- Turns a rotary control on the deck of a record player, and shows its setting.
- Three per player, 600,000 a year.
- Datum: top of the deck, shaft's axis.
- Shaft: split, 18-tooth knurl, 5.8 mm effective diameter, from 5 to 14 mm above the deck.
- The control's 7 mm threaded bush ends 3 mm above the deck. Its nut is 10 mm across flats and 2 mm high; both should be hidden.
- Neighbouring shafts are 36 mm apart, and fingers need to pass between.
- Fitted by hand without tools, and removed only for repair.
- Turned by two fingers through up to 300 degrees. Dry rooms.

A push-on fit on a split knurled shaft wants a plastic that gives a little, so this is moulded ABS. The bore is 5.72 mm, 0.08 under the knurl, and grips it for 6 mm; the split shaft springs to suit. A 2 mm lead-in below it, 6 mm or a little more across, starts the knob straight.

The skirt is 22 mm across at the bottom and 21 at the top. That leaves 14 mm between neighbours for fingers. The knob is 15 mm high, and its 2 mm roof lands on the shaft's end, which holds the skirt 1 mm off the deck. The inner boss ends 3 mm above the bush, and the skirt's 17 mm hollow covers the nut.

Skirt and roof are both 2 mm, with 2 degrees of draft, so it leaves a plain two-part mould. A shallow groove in the top is the pointer.

The part in OpenSCAD (millimetres):

```openscad
// Knob. The origin is on the shaft's axis, at the skirt's lower edge, 1 mm above the top of the deck.

$fn = 96;

SHAFT_D = 6;
KNURL_D = 5.8;
KNOB_D = 22;
KNOB_H = 15;
PLASTIC = 2;
ROOT_R = 0.6;
DRAFT = 1;
MARK = [5, 1, 0.8];
TIGHT = 0.08;

roof = KNOB_H - PLASTIC;
eps = 0.01;

// Section of a drafted round boss or core, d across at the tip.
// It runs on past the root by extra, at the same draft.
module boss(d, root, tip, draft = DRAFT, extra = eps) {
    height = abs(tip - root) + extra;
    start = tip > root ? tip - height : tip + height;
    r = d / 2 + height * tan(draft);
    polygon([[-r, start], [r, start], [d / 2, tip], [-d / 2, tip]]);
}

// Rounds the outer corners of a section.
module fillet(r) {
    offset(r = r) offset(delta = -r) children();
}

module knob_section() {
    difference() {
        fillet(1.5) boss(KNOB_D - 1, 0, KNOB_H, 2, extra = 2);

        // hollow around the shaft's boss
        fillet(ROOT_R) difference() {
            boss(KNOB_D - 1 - 2 * PLASTIC, 0, roof, 2, extra = 1);
            boss(9.5, roof, roof - 8);
        }

        // for a 6 mm split shaft with 18 teeth
        translate([-(KNURL_D - TIGHT) / 2, roof - SHAFT_D - eps])
            square([KNURL_D - TIGHT, SHAFT_D + eps]);
        boss(SHAFT_D, roof - 8, roof - SHAFT_D, 3);
    }
}

difference() {
    rotate_extrude() intersection() {
        knob_section();
        square(KNOB_D);
    }

    // pointer
    translate([6, 0, KNOB_H]) cube(MARK, center = true);
}
```
